Front pane of a desktop robot's face. When the display is off the face should look like one black surface; when it is on, only the picture should show.

- Recess in the white front shell: rounded oblong (superellipse, exponent 2.5), 57.6 × 41.7 at the floor and 1.7 deep. The pane should end flush.
- A frame of black adhesive tape 0.5 thick lies on the recess's floor, with a half-round notch of 2.5 radius at the middle of the right edge.
- Lit picture: 42.7 × 22.7, centred behind the pane. It is seen through an opening of 45.7 × 25.1 in the tape and one of 43.9 × 23.3 in the shell.
- Three screw holes in the recess's floor have to disappear behind it.
- It gets touched and wiped, drops with the robot, and sits in the sun in cabins up to 70 °C.
- Yearly need: 20,000.

Glass would resist scratches better, but cutting and grinding an oblong costs more than moulding one at this volume, and glass may break in a fall. Polycarbonate is tough and stands the heat. A smoked grade hides the unlit display, yet lets the picture through, and a black border printed on the back hides the screws. The tool is polished for a clear surface.

Without that border the white shell would show through the pane wherever the tape leaves the shell bare: in a rim 0.9 mm wide round the picture, and in the notch at the right edge. The two lower screw holes also reach 0.3 mm past the tape's outer edge. So the border is opaque, and pad-printed over the whole back but for an opening of 43.1 × 23.1 mm at the picture. That hides the shell only from straight ahead. The border lies 0.5 mm in front of the shell, whose opening has white walls 1.3 mm deep, and it overlaps them by 0.1 mm above and below: from 30° above, 1.8 × tan 30° − 0.1 = 0.9 mm of white would still show under the picture. So the front shell's designer is asked to have the shell's bare rim and the walls of its opening painted matt black too, before the tape is laid. And bare polycarbonate scratches when dust is wiped off it, so the front gets a clear hard coat. It is sprayed on the front alone, because ink holds poorly on it. Coat and ink are each only about 0.01 mm thick, so the pane still ends flush.

Flush means 1.7 − 0.5 = 1.2 mm thick. The outline of 57.4 × 41.5 mm leaves a little over 0.1 mm round the edge, so the pane drops in without a visible gap. The sides taper slightly for release, and the front edge is broken by about 0.2 mm so that it isn't sharp under a finger.

The pane is fed at its right edge, with the gate on the back of the rim. The mark then lies in the tape's notch and out of sight.

CAD program (CadQuery, mm):

```python
"""Window."""

import math
import cadquery as cq

FULLNESS = 2.5
WINDOW_A = 28.7
WINDOW_C = 20.75
WINDOW_T = 1.2


def polar(radius, angle):
    return radius * math.cos(math.radians(angle)), radius * math.sin(math.radians(angle))


def oblong(body, a, c, z):
    """The head's rounded oblong with bowed sides, 2a wide and 2c high."""
    turns = [polar(1, 360 * k / 32) for k in range(32)]
    reach = [(abs(u) ** FULLNESS + abs(v) ** FULLNESS) ** (-1 / FULLNESS) for u, v in turns]
    points = [(a * r * v, -c * r * u, z) for r, (u, v) in zip(reach, turns)]
    return body.spline(points, periodic=True, parameters=list(range(33)), makeWire=True)


# The back, at z = 0, is printed black but for 43.1 x 23.1 at the picture; the front is hard-coated
window = cq.Workplane("XY")
for z, inset in ((0, 0), (WINDOW_T - 0.2, 0.03), (WINDOW_T, 0.2)):
    window = oblong(window, WINDOW_A - inset, WINDOW_C - inset, z)
window = window.loft(ruled=True)

result = window
```
